Backbone of a vacuum gripper: it hangs from a lift rod and two guide shafts and carries suction cups at both ends. Origin on the rod's axis at the bar's top face; x lengthways, y to the rear.

- Rod end: 9.5 mm spigot, 3 mm long, M6 screw from below; it needs sideways play.
- Guide shafts: 8 mm, at x ±78.5, M4 screws from below; these place the bar.
- Cup carriers on top: M3 screws from below at (±106, ±9); 3 mm pins at (100, 10), (112, −10), (−100, −10), (−112, 10).
- Vacuum block on the rear face at y 15: M4 at x ±24, 3 mm pins at x ±12.
- Sensor: 5 mm barrel, upright, at x −99; its lead is clipped at x −58, M3.
- Worst load: 157 N upward at one cup, 122 mm along and 50 mm across.

The two shafts must stand parallel, so their seats and the rod end's are bored in one set-up. I mill the bar from 6061, 248 × 30 × 15 mm.

The shaft joint uses up the 15 mm: a 5 mm seat, 5.5 mm of metal under it and a 4.5 mm counterbore for the screw's head. The rod end's bore is 10 mm for a 9.5 mm spigot, so the shafts alone set the position.

The load bends the bar with 157 N × 122 mm = 19 N m. If all of that reached the middle, where the counterbore leaves 19 mm of width, it would give 27 MPa.

The screws that come from below have sunk heads. The rear face takes the vacuum block's threads and pins, the clip's thread, and a set screw that grips the sensor in its 5.1 mm hole, so the sensor's height can be adjusted.

CAD program (build123d, mm):

```python
"""Frame bar."""

import math
from build123d import *

LEAD_IN = 0.4
PITCH = {3: 0.5, 4: 0.7, 5: 0.8, 6: 1, 8: 1.25}
CLEAR = {3: 3.4, 4: 4.5, 5: 5.5, 6: 6.6}
COUNTERBORE = {3: 6.5, 4: 8, 5: 9.5, 6: 11}
DOWEL_FIT = 0.02
PEG_D = 3
PEG_IN = 7
PEG_DRILL = 8.5
GUIDES = [(side * 78.5, 0) for side in (-1, 1)]
SHAFT_D = 8
SHAFT_SEAT = 5
ROD_END_PILOT = 10
ROD_END_SEAT = 3.5
FRAME_L = 248
FRAME_T = 15
FRAME_W, ROD_END_SINK, SHAFT_SINK, STRIP_SINK, FRAME_TAP = 30, 6.5, 4.5, 6, 12
STRIP_SCREWS = [(106, 9), (106, -9)]
STRIP_PINS = [(100, 10), (112, -10)]  # they end flush with the strip
FRAME_PINS = [(side * x, side * y) for side in (-1, 1) for x, y in STRIP_PINS]
SENSOR_X = -99
SENSOR_HOLE = 5.1
CLIP_X = -58
CLIP_TAP = 8
BLOCK_SCREWS = (-24, 24)
BLOCK_PINS = (-12, 12)
DOWN = (180, 0, 0)
BACK = (-90, 0, 0)
UNDER = (Align.CENTER, Align.CENTER, Align.MAX)
CUT = Mode.SUBTRACT


def outline(*corners, plane=Plane.XY):
    """A face through corners (u, v), or (u, v, radius) where one is rounded."""
    points = [c[:2] for c in corners]
    if sum(a[0] * b[1] - b[0] * a[1] for a, b in zip(points, points[1:] + points[:1])) < 0:
        points.reverse()
    with BuildSketch() as sketch:
        Polygon(*points, align=None)
        for u, v, radius in (c for c in corners if len(c) == 3):
            fillet(sketch.vertices().sort_by_distance((u, v, 0))[0], radius)
    return plane * sketch.face()


def half_section(*corners):
    """The half section of a round piece, through corners (diameter, z)."""
    return outline(*[(d / 2, z) for d, z in corners], plane=Plane.XZ)


def tap_drill(d, pitch=None):
    return round(d - (pitch or PITCH[d]) + 0.01, 1)


def drill_point(d):
    return d / 2 / math.tan(math.radians(59))


def bore(*steps, point=False, lead=LEAD_IN):
    """The room of a hole down from z = 0, in steps (diameter, depth), with a lead-in at its mouth."""
    corners, top = [(0, 0)] + [(steps[0][0] + 2 * lead, 0)] * bool(lead), lead
    for d, depth in steps:
        corners += [(d, -top), (d, -depth)]
        top = depth
    with BuildPart() as room:
        revolve(half_section(*corners, (0, -top - point * drill_point(steps[-1][0]))))
    return room.part


def tapped(d, depth, lead=LEAD_IN):
    """A blind tapped hole, drilled two pitches deeper than its thread."""
    return bore((d, depth), (tap_drill(d), depth + 2 * PITCH[d]), point=True, lead=lead)


def dowelled(d, depth, drilled):
    """A blind reamed hole."""
    return bore((d, depth), (round(d - 0.2, 1), drilled), point=True)


def pin_seat():
    """The reamed hole that a locating pin is pressed into."""
    return dowelled(PEG_D - DOWEL_FIT, PEG_IN, PEG_DRILL)


def sunk(d, sink, through):
    """A counterbored hole for a cap screw."""
    return bore((COUNTERBORE[d], sink), (CLEAR[d], through))


with BuildPart() as piece:
    Box(FRAME_L, FRAME_W, FRAME_T, align=UNDER)
    add(bore((ROD_END_PILOT, ROD_END_SEAT)), mode=CUT)
    with Locations(*GUIDES):
        add(bore((SHAFT_D, SHAFT_SEAT)), mode=CUT)
    with Locations((SENSOR_X, 0)):
        add(bore((SENSOR_HOLE, FRAME_T)), mode=CUT)
    for places, room in (([(0, 0)], sunk(6, ROD_END_SINK, FRAME_T)), (GUIDES, sunk(4, SHAFT_SINK, FRAME_T)),
                         ([(side * x, y) for side in (-1, 1) for x, y in STRIP_SCREWS], sunk(3, STRIP_SINK, FRAME_T))):
        with Locations(*[Location((x, y, -FRAME_T), DOWN) for x, y in places]):
            add(room, mode=CUT)
    with Locations(*[Location((x, FRAME_W / 2, -FRAME_T / 2), BACK) for x in BLOCK_SCREWS]):
        add(tapped(4, FRAME_TAP), mode=CUT)
    with Locations(*FRAME_PINS, *[Location((x, FRAME_W / 2, -FRAME_T / 2), BACK) for x in BLOCK_PINS]):
        add(pin_seat(), mode=CUT)
    with Locations(Location((SENSOR_X, FRAME_W / 2, -FRAME_T / 2), BACK)):
        add(tapped(4, FRAME_W / 2), mode=CUT)
    with Locations(Location((CLIP_X, FRAME_W / 2, -FRAME_T / 2), BACK)):
        add(tapped(3, CLIP_TAP), mode=CUT)

result = piece.part
```
